We need the piece that ties a metal hinge link to the inside of a case lid. The lid's liner is ABS, 0.9 thick, and nothing may show on the outside.

Measured from the hinge axis with the lid shut, y rearward, z up, mm:
- Liner: inner face at y −2.5, leaning 0.6°; rim at z 2.6, with two notches up to z 4.1, between x 5.15 and 7.15 on each side.
- Link: 10.4 wide, from y −7.8 to −4.3, top at z 11.3; below z 5.4 it steps back to y −2.5.
- Cross pin: 2 diameter, 14 long, at y −6.05, z 9.2.
- Load: 0.82 N m when someone forces the open lid against its stop.
- Two per case, so 100,000 a year.

The liner is ABS, so an ABS bracket can be solvent-cemented to it and needs no screw through the lid. It is injection moulded, with two slides for the pin holes.

Two cheeks straddle the link, joined by a plate about 1.8 mm thick behind it. The bracket is 14 mm wide, the length of the pin, which leaves cheeks of 1.7 mm. Below z 5.6 the plate is cut away for the step in the link. A toe on each cheek drops into the liner's notches and places the bracket while the cement sets.

At the stop, the link bears on the plate's lower edge, 3.6 mm below the pin; any help from the liner is left out. The pin then sees 0.82 / 0.0036 = 228 N and pushes on the 1.25 mm of ABS in front of it in each cheek: 228 / (4 × 1.25 × 1.7) = 27 MPa in shear, more than ABS can be trusted with. The liner, just behind the link's lower end, has to take a share, so this load must be tested.

The model, in CadQuery:

```python
"""Hinge bracket."""

from math import radians, tan
import cadquery as cq

DRAFT = 0.6
RIB_DRAFT = 1
GLUE_GAP = 0.05
CASE_W = 164
LID_T = 1.2
LINER_T = 0.9
LINER_OUT = CASE_W / 2 - LID_T - 3 * GLUE_GAP
HINGE_Y = CASE_W / 2 + 0.2
LINK_W = 10.4
LINK_PLAY = 0.1
LINK_FACES = (-7.8, -2.5)  # front and back, from the hinge axis
LINK_REBATE = (-4.3, 4.4)  # it clears the bracket's plate
CROSS_PIN = (2, 14)  # ISO 8742
CROSS_PIN_AT = (-6.05, 9.2)
BRACKET_W = 14
BRACKET_Z = (2.9, 12.6)
BRACKET_TOE = 1.2


def slope(angle):
    return tan(radians(angle))


def spur(x0, x1, z0, z1, start, end, draft=RIB_DRAFT):
    """A rib or block along Y that narrows from start to end."""
    plane = cq.Plane(((x0 + x1) / 2, start, (z0 + z1) / 2), (1, 0, 0), (0, end - start, 0))
    return cq.Workplane(plane).rect(abs(x1 - x0), abs(z1 - z0)).extrude(abs(end - start), taper=draft)


def make_hinge_bracket():
    front, (rebate, step) = LINK_FACES[0] - 0.5, LINK_REBATE
    low, high = BRACKET_Z
    inner, outer = LINK_W / 2 + LINK_PLAY, BRACKET_W / 2
    wall = lambda z: LINER_OUT - LINER_T - HINGE_Y - (z + 0.1) * slope(DRAFT)  # the liner's inner face
    bracket = (
        cq.Workplane("YZ")
        .polyline([(front, low + 0.15), (wall(low), low), (wall(high), high), (rebate, high), (front, high - 1)])
        .close()
        .extrude(outer, both=True)
        .edges("|X")
        .edges("<Y")
        .fillet(0.8)
        .intersect(spur(-outer - 0.08, outer + 0.08, low - 1, high + 1, LINK_FACES[1] + 0.1, front - 1))
    )
    # a toe on each cheek locates it in the liner's rim
    bracket = bracket.union(spur(-outer, outer, low, low + BRACKET_TOE, wall(low) - 0.1, wall(low) + LINER_T - 0.1, 0))
    # the room for the link leaves a plate behind it
    bracket = bracket.cut(spur(-inner - 0.07, inner + 0.07, low - 1, high + 1, front - 0.5, rebate))
    bracket = bracket.cut(spur(-inner, inner, low - 1, step + 1.2, rebate, 0, 0))
    pin = cq.Workplane("YZ").center(*CROSS_PIN_AT).circle(CROSS_PIN[0] / 2 - 0.01).extrude(BRACKET_W, both=True)
    return bracket.cut(pin)


result = make_hinge_bracket()
```
